A flash head has to hang from a V-shaped pipe outrigger at each end of a towed deep-sea sled. The pipes' tops are level, and M8 bolts pass down through them: two 320 mm apart, and one at the V's tip, midway between those and 110 mm outboard of their line.

The lamp's centre lies 114 mm inboard of that line, with its mounting face 7.5 mm above the pipes' tops there. The beam points down and leans 6° toward the sled. The head is fixed by four M6 screws on a 43 mm circle, and its connector, 22 mm across corners, rises through the middle. Four 10 mm guard rods of stainless steel 316 stand under the same face on a 90 mm circle.

Head and guard weigh about 3 kg, doubled in a proof lift, and they take knocks on deck. Seawater; two a year.

One flat plate can rest on all three pipe bolts and reach inboard to the lamp, with a single shallow bend to give the 6° lean. That avoids a wedge or a welded bracket. It is cut by laser from 316, so the guard's rods can be welded straight to it.

The arm is 124 mm wide with a round end, which leaves 12 mm outside the rods. A 25 mm hole passes the connector, with four 6.6 mm holes round it. Toward the pipes the plate spreads to 368 mm, then narrows to 120 mm at its outboard edge, 22 mm beyond the tip bolt, so there is metal round every bolt and little elsewhere.

At 6 mm thick it is strong for its weight: 60 N at 114 mm is 6.8 N m, and over 124 x 6 that gives 9 MPa. The reserve is there for knocks. The bend's inside radius is 10 mm, easy for this thickness, and no hole lies on it.

The part in OpenSCAD (millimetres):

```openscad
// Lamp plate. The origin is on its underside at the bend, 42 mm inboard of the line of the two pipe bolts; y runs inboard, z up.

$fn = 96;

CAGE_L = 1600;
RIG_ROOT_X = 555;
RIG_ANGLE = 35;
NOSE_R = 160;
NOSE_LEG = 20;
STAY_X = 160;
LAMP_T = 6;
LAMP_BEND_R = 10;
LAMP_TILT = 6;
LAMP_BEND_Y = 1322;
LAMP_ARM = 72;
LAMP_W = 124;
LAMP_HOLE = 25;
LAMP_WING = 24;
LAMP_EDGE = 22;
LAMP_TIP = 60;
LAMP_CORNER_R = 5;
HEAD_BOLT_R = 21.5;
RIG_SIN = sin(RIG_ANGLE);
RIG_COS = cos(RIG_ANGLE);
RIG_L = (RIG_ROOT_X - NOSE_R * RIG_COS) / RIG_SIN - NOSE_LEG;
NOSE_Y = CAGE_L / 2 + (RIG_L + NOSE_LEG) * RIG_COS - NOSE_R * RIG_SIN; // centre of the nose's bend
STAY_ALONG = (RIG_ROOT_X - STAY_X) / RIG_SIN;
STAY_Y = CAGE_L / 2 + STAY_ALONG * RIG_COS;
CLEARANCE = [[3, 3.4], [4, 4.5], [5, 5.5], [6, 6.6], [8, 9], [10, 11], [12, 13]];
LAMP_ALONG = [cos(LAMP_TILT), sin(LAMP_TILT)]; // y and z
LAMP_UP = [-sin(LAMP_TILT), cos(LAMP_TILT)];
LAMP_KNEE = (LAMP_BEND_R + LAMP_T) * tan(LAMP_TILT / 2); // from the corner of the underside to the ends of the bend
LAMP_BOLTS = [
    [-STAY_X, LAMP_BEND_Y - STAY_Y],
    [0, LAMP_BEND_Y - NOSE_Y - NOSE_R],
    [STAY_X, LAMP_BEND_Y - STAY_Y]
];
LAMP_HALF = [
    [LAMP_TIP, LAMP_BOLTS[1].y - LAMP_EDGE],
    [STAY_X + LAMP_WING, LAMP_BOLTS[0].y - LAMP_EDGE],
    [STAY_X + LAMP_WING, -LAMP_EDGE],
    [LAMP_W / 2, -LAMP_EDGE]
];
SPAN = 400; // more than the plate's width and length
eps = 0.01;

module lamp_outline(arm) {
    right = concat(LAMP_HALF, [[LAMP_W / 2, arm]]);
    left = [for (i = [len(right) - 1 : -1 : 0]) [-right[i].x, right[i].y]];
    polygon(concat(left, right));
    translate([0, arm]) circle(d = LAMP_W);
}

// The lamp plate seen from above, with the lamp's seat that far from the bend.
module lamp_plan(arm) {
    difference() {
        offset(r = -LAMP_CORNER_R) offset(delta = LAMP_CORNER_R)
            offset(r = LAMP_CORNER_R) offset(delta = -LAMP_CORNER_R)
                lamp_outline(arm);
        for (p = LAMP_BOLTS)
            translate(p) circle(d = lookup(8, CLEARANCE));
        translate([0, arm]) {
            circle(d = LAMP_HOLE);
            for (a = [45 : 90 : 315])
                rotate(a) translate([HEAD_BOLT_R, 0]) circle(d = lookup(6, CLEARANCE));
        }
    }
}

// The bend, reaching eps into the flats on both sides.
module lamp_bend() {
    steps = 6;
    centre = [-LAMP_KNEE, LAMP_T + LAMP_BEND_R];
    function arc_point(r, i) =
        centre + r * [sin(LAMP_TILT * i / steps), -cos(LAMP_TILT * i / steps)];

    rotate([90, 0, 90])
        linear_extrude(LAMP_W, center = true)
            polygon(concat(
                [[-LAMP_KNEE - eps, 0]],
                [for (i = [0 : steps]) arc_point(LAMP_BEND_R + LAMP_T, i)],
                [LAMP_ALONG * (LAMP_KNEE + eps),
                 LAMP_ALONG * (LAMP_KNEE + eps) + LAMP_UP * LAMP_T],
                [for (i = [steps : -1 : 0]) arc_point(LAMP_BEND_R, i)],
                [[-LAMP_KNEE - eps, LAMP_T]]
            ));
}

union() {
    linear_extrude(LAMP_T)
        intersection() {
            lamp_plan(LAMP_ARM);
            translate([-SPAN / 2, -LAMP_KNEE - SPAN]) square(SPAN);
        }
    lamp_bend();
    rotate([LAMP_TILT, 0, 0])
        linear_extrude(LAMP_T)
            intersection() {
                lamp_plan(LAMP_ARM);
                translate([-SPAN / 2, LAMP_KNEE]) square(SPAN);
            }
}
```
